Welding current of 400 A leaves a turning table through a copper-graphite brush, 54 mm across, and this part presses on the brush's back and passes the current to a 70 mm² lead, 11.3 mm thick, which arrives from the side. Taking the brush's back as zero, the brush has a central recess of 12 mm, 2.3 deep, and an M4 screw from its front, which reaches 7 mm past the brush's back and whose head lies 5 mm under the face that runs on the table's copper disc. A coil spring of 20 mm outside diameter, 20 mm long as fitted, pushes with 93 N against a fixed holder whose face is at 39 mm. The holder guides with a 12 mm bore over its first 5 mm, and an M4 set screw at 47 mm, from the side opposite the lead, may stop the part turning. The brush may wear by 4.5 mm, and the part must follow it and rock about a degree. Yearly need: 250.

Current wants a short, thick path, and the guide wants a slim stem, so I turn both from one brass bar. The puck is as wide as the brush and 19 mm thick. That leaves room for a radial hole of 12.5 mm, with 3.25 mm of brass above and below it. The lead is brazed in 18 mm deep, over some 700 mm², or about 0.6 A/mm².

A pilot of 11.9 mm, 2 mm high, centres the brush, and an M4 thread in it takes the brush's screw.

The stem is 11.9 mm in a 12 mm bore only 5 mm long, so it can rock and let the brush seat itself. The spring sits round it and bears on the puck.

A flat 11 mm long is milled on the stem at the set screw. The screw just clears it and stops rotation. After 4.5 mm of wear it meets the flat's end, which halts the contact before the brush's screw can touch the disc.

The part in FreeCAD (millimetres):

```python
"""Current contact. z = 0 is the new brush's running face, so the brush's back lies at z = 14; the stem points to +z."""

import math
import FreeCAD as App
import Part
from FreeCAD import Vector

PITCH = {4: 0.7}
DRILL_POINT = 140
STOCK = 3

X, Z = Vector(1, 0, 0), Vector(0, 0, 1)


def point_of(d):
    return d / 2 / math.tan(math.radians(DRILL_POINT / 2))


def drilled(d, depth, origin, way, over):
    """A drilled hole with its point, going from origin along way and starting over outside the face."""
    bore = Part.makeCylinder(d / 2, depth + over, origin - way * over, way)
    point = Part.makeCone(d / 2, 0, point_of(d), origin + way * depth, way)
    return bore.fuse(point)


BRUSH_D = 54
BRUSH_H = 14
BRUSH_PILOT = (12, 2)
PUCK_H = 19
STEM = (12, 37)
LEAD_HOLE = 12.5
STEM_FLAT = 5
STEM_FLAT_AT = 62
PUCK_TOP = BRUSH_H + PUCK_H
LEAD_SEAT = Vector(-BRUSH_D / 2, 0, BRUSH_H + PUCK_H / 2)  # the lead's 70 mm2 are 11.3 across
BRUSH_THREAD = (4, 11)
EDGE = 0.5

pilot_r = (BRUSH_PILOT[0] - 0.1) / 2
puck_r = BRUSH_D / 2
stem_r = (STEM[0] - 0.1) / 2
bottom = BRUSH_H - BRUSH_PILOT[1]
top = PUCK_TOP + STEM[1]

# The line along steps, with a chamfer on each corner that stands out
profile = [
    (0, bottom),
    (pilot_r - EDGE, bottom),
    (pilot_r, bottom + EDGE),
    (pilot_r, BRUSH_H),
    (puck_r - EDGE, BRUSH_H),
    (puck_r, BRUSH_H + EDGE),
    (puck_r, PUCK_TOP - EDGE),
    (puck_r - EDGE, PUCK_TOP),
    (stem_r, PUCK_TOP),
    (stem_r, top - EDGE),
    (stem_r - EDGE, top),
    (0, top),
]
points = [Vector(r, 0, z) for r, z in profile]
part = Part.Face(Part.makePolygon(points + points[:1])).revolve(Vector(0, 0, 0), Z, 360)

# Hole for the brazed lead
part = part.cut(drilled(LEAD_HOLE, 18, LEAD_SEAT, X, STOCK + 1))

# Brush thread
d, depth = BRUSH_THREAD
part = part.cut(drilled(d - PITCH[d], depth + 2 * PITCH[d], Vector(0, 0, bottom), Z, 1))
part = part.cut(Part.makeCylinder(d / 2, depth + 1, Vector(0, 0, bottom - 1), Z))

# Flat for the set screw
part = part.cut(Part.makeBox(2, 24, 11, Vector(STEM_FLAT, -12, STEM_FLAT_AT - 5.5)))

result = part
Part.show(result)
```
